Two of these uprights per robot, four a year, join a roof rail to the rear wall of a hull. Heights are from the soil. The wall is flat, 3 mm thick, and has M8 clearance holes at 185 and 240, one above the other; nuts go on from inside. The rail is a 40 × 40 slotted profile running fore and aft, its centre at height 380 and its top at 400. It lies beside the post, its centre 40 mm outboard of the line of wall holes, and one M8 bolt passes sideways through both. Its head and its nut each bear on a washer 30 mm across and 4 mm thick, which bridges the slot's lips. That bolt's axis is 20 mm behind the wall.

Expect 400 N downward at the rail, jolts included. Crews will want to clamp accessories to the post later. Nothing may stick out behind it where the wall screws sit. Outdoor use.

A length of 40 × 40 slotted 6063 profile does this with a saw and a drill, and its open slots take later accessories. It puts the rail bolt 20 mm behind the wall by itself.

The post is 235 mm long, from height 165 to 400, flush with the rail's top. Two cross holes, 20 and 75 mm from the foot, meet the wall; a third at 215 mm, turned a quarter, takes the rail bolt. All are 8.2 mm, just inside the 8.4 mm slot, so the drill spares the lips.

The wall screws sit in 15 mm counterbores, 12.5 deep. Their heads bear on the profile's core instead of bending the lips, and nothing projects. The 400 N acts 40 mm to the side, giving 16 N m; over the 55 mm between the screws that is 290 N sideways on each.

The part in FreeCAD (millimetres):

```python
"""Rear post. z = 0 is its foot, 165 above the soil; +Y points away from the wall."""

import math
import FreeCAD as App
import Part
from FreeCAD import Vector

BAR, BAR_CORNER, BAR_CORE = 40, 2, 10.2
SLOT, SLOT_LIP, SLOT_DEEP = 8.4, 4.5, 12.2
BAR_HOLE = 8.2  # for M8 across a profile: it spares the slot's lips
BAR_SINK = (15, 12.5)  # a counterbore that seats a cap screw on the profile's core
UPPER_Z = 380
REAR_POST_Z, REAR_POST_BOLT_Z = 165, (185, 240)
Z_AXIS = Vector(0, 0, 1)


def on(point, normal):
    """A place whose z axis is the normal, which is horizontal."""
    turn = math.degrees(math.atan2(normal[1], normal[0]))
    return App.Placement(Vector(*point), App.Rotation(turn, 90, 0))


def grid(width, length, centre=(0, 0)):
    return [(centre[0] + i * width / 2, centre[1] + j * length / 2) for i in (-1, 1) for j in (-1, 1)]


def bolt_circle(diameter, count, first=0, centre=(0, 0)):
    turns = [math.radians(first + 360 * k / count) for k in range(count)]
    return [(centre[0] + diameter / 2 * math.cos(a), centre[1] + diameter / 2 * math.sin(a)) for a in turns]


def prism(points, length):
    corners = [Vector(x, y, 0) for x, y in points]
    return Part.Face(Part.makePolygon(corners + corners[:1])).extrude(Vector(0, 0, length))


def profile(length):
    """A profile 40 high and 40 wide, with slot 8."""
    half = [(SLOT / 2, 0), (SLOT / 2, -SLOT_LIP), (7, -SLOT_LIP), (7, -1.8), (10.6, -1.8), (10.6, -8.2), (6.6, -SLOT_DEEP)]
    star = [point for pair in zip(bolt_circle(9.4, 4, 45), bolt_circle(4.6, 4, 90)) for point in pair]

    body = Part.makeBox(BAR, BAR, length, Vector(-BAR / 2, -BAR / 2, 0))
    uprights = [e for e in body.Edges if e.BoundBox.ZLength > length / 2]
    body = body.makeFillet(BAR_CORNER, uprights)

    mouth = prism([(-x, y) for x, y in half] + half[::-1], length).translated(Vector(0, BAR / 2, 0))
    mouths = [mouth.rotated(Vector(0, 0, 0), Z_AXIS, turn) for turn in (0, 90, 180, 270)]

    corner = prism(star, length)
    corners = [corner.translated(Vector(x, y, 0)) for x, y in grid(BAR - 9.5, BAR - 9.5)]

    core = Part.makeCylinder(BAR_CORE / 2, length).multiFuse([
        Part.makeBox(15.4, 1.6, length, Vector(-7.7, -0.8, 0)),
        Part.makeBox(1.6, 15.4, length, Vector(-0.8, -7.7, 0)),
    ])
    core = core.rotated(Vector(0, 0, 0), Z_AXIS, 45)

    for tool in mouths + corners + [core]:
        body = body.cut(tool)
    return body.removeSplitter()


length = UPPER_Z + BAR / 2 - REAR_POST_Z
# the face that it is drilled from, the distance from the start, the diameter, and a counterbore
holes = [*[((0, 1), z - REAR_POST_Z, BAR_HOLE, BAR_SINK) for z in REAR_POST_BOLT_Z], ((1, 0), UPPER_Z - REAR_POST_Z, BAR_HOLE, None)]

bar = profile(length)
for (x, y), distance, diameter, sink in holes:
    place = on((x * BAR / 2, y * BAR / 2, distance), (x, y)).toMatrix()
    hole = Part.makeCylinder(diameter / 2, BAR, Vector(0, 0, -BAR))
    bar = bar.cut(hole.transformed(place))
    if sink:
        counterbore = Part.makeCylinder(sink[0] / 2, sink[1], Vector(0, 0, -sink[1]))
        bar = bar.cut(counterbore.transformed(place))

result = bar.removeSplitter()
Part.show(result)
```
